An air-driven swivel unit lifts a gripper on a flat arm through 90°. A lug at each end of the unit's shaft joins shaft and arm. Take the shaft's axis and the middle of its length as datum.

- Shaft: 25 mm in diameter, end faces 27 mm from the middle, each with two M5 threads on a 14 mm circle, side by side along the arm.
- Arm: 15 mm plate, 78 mm wide, its underside 16 mm above the axis. Over each lug it has two holes for M4 x 25 countersunk screws, 33 mm from the middle and 16 mm to either side of the axis.
- The lug must not stand out past the arm's edge.
- The unit gives 20 N m, shared by the two lugs.
- It works in coolant mist, near hands. 200 lugs a year.

Shaft end and arm edge leave 39 - 27 = 12 mm, so the lug is cut from 12 mm 6061-T6 plate. The flat outline suits the laser; after that it only needs drilling.

The top is flat, 44 mm wide, and carries the arm 16 mm above the axis. The bottom is a half circle of 22 mm radius about the axis, so it takes no more room as it swings.

Two countersunk M5 screws hold it to the shaft, with their heads flush at the arm's edge. Half the torque, 10 N m, over their 14 mm spacing is 714 N of shear on each, about 50 MPa.

The M4 threads enter from the top edge, 11.5 mm deep, for the 10 mm of screw that comes through the arm. At 16 mm from the axis they pass outside the M5 countersinks and keep 4 mm of wall at the sides. Tumbling breaks the edges, and anodising guards against coolant.

CAD program (FreeCAD, mm):

```python
"""Flip lug. The shaft's axis is z, and z = 0 is the shaft's end face, 27 mm from the middle of the shaft; z points outward and y toward the arm."""

import FreeCAD as App
import Part
from FreeCAD import Vector

PITCH = {2: 0.4, 2.5: 0.45, 3: 0.5, 4: 0.7, 5: 0.8, 6: 1, 8: 1.25, 10: 1.5}
CLEAR = {2.5: 2.9, 3: 3.4, 4: 4.5, 5: 5.5, 6: 6.6, 8: 9, 10: 11}
FLIP_ARM_UP = 16
FLIP_LUG_T = 12
FLIP_LUG_W = 44
LUG_SCREWS = 32
SHAFT_SCREWS = 14


def sunk(d, place, depth):
    """A countersunk clearance hole for screw d, going down from its place."""
    r = CLEAR[d] / 2
    top = 1.12 * d + 0.5
    cone = Part.makeCone(r, top, top - r, place - Vector(0, 0, 1.12 * d - r))
    return [cone, Part.makeCylinder(r, depth, place, Vector(0, 0, -1))]


def tapped(d, place, way, depth):
    """A blind tapped hole, going the given way from its place."""
    thread = Part.makeCylinder(d / 2, depth, place, way)
    core = Part.makeCylinder((d - PITCH[d]) / 2, depth + 2 * PITCH[d], place, way)
    return [thread, core]


SHAFT_SPOTS = [Vector(x, 0, FLIP_LUG_T) for x in (SHAFT_SCREWS / 2, -SHAFT_SCREWS / 2)]


def flip_lug_holes():
    cutters = []
    for spot in SHAFT_SPOTS:
        cutters += sunk(5, spot, FLIP_LUG_T)
    for x in (-LUG_SCREWS / 2, LUG_SCREWS / 2):
        cutters += tapped(4, Vector(x, FLIP_ARM_UP, FLIP_LUG_T / 2), Vector(0, -1, 0), 11.5)
    return cutters


r = FLIP_LUG_W / 2
left, right = Vector(-r, 0, 0), Vector(r, 0, 0)
top_left, top_right = Vector(-r, FLIP_ARM_UP, 0), Vector(r, FLIP_ARM_UP, 0)
profile = Part.Wire([
    Part.Arc(left, Vector(0, -r, 0), right).toShape(),
    Part.LineSegment(right, top_right).toShape(),
    Part.LineSegment(top_right, top_left).toShape(),
    Part.LineSegment(top_left, left).toShape(),
])
lug = Part.Face(profile).extrude(Vector(0, 0, FLIP_LUG_T))
for cutter in flip_lug_holes():
    lug = lug.cut(cutter)

result = lug.removeSplitter()
Part.show(result)
```
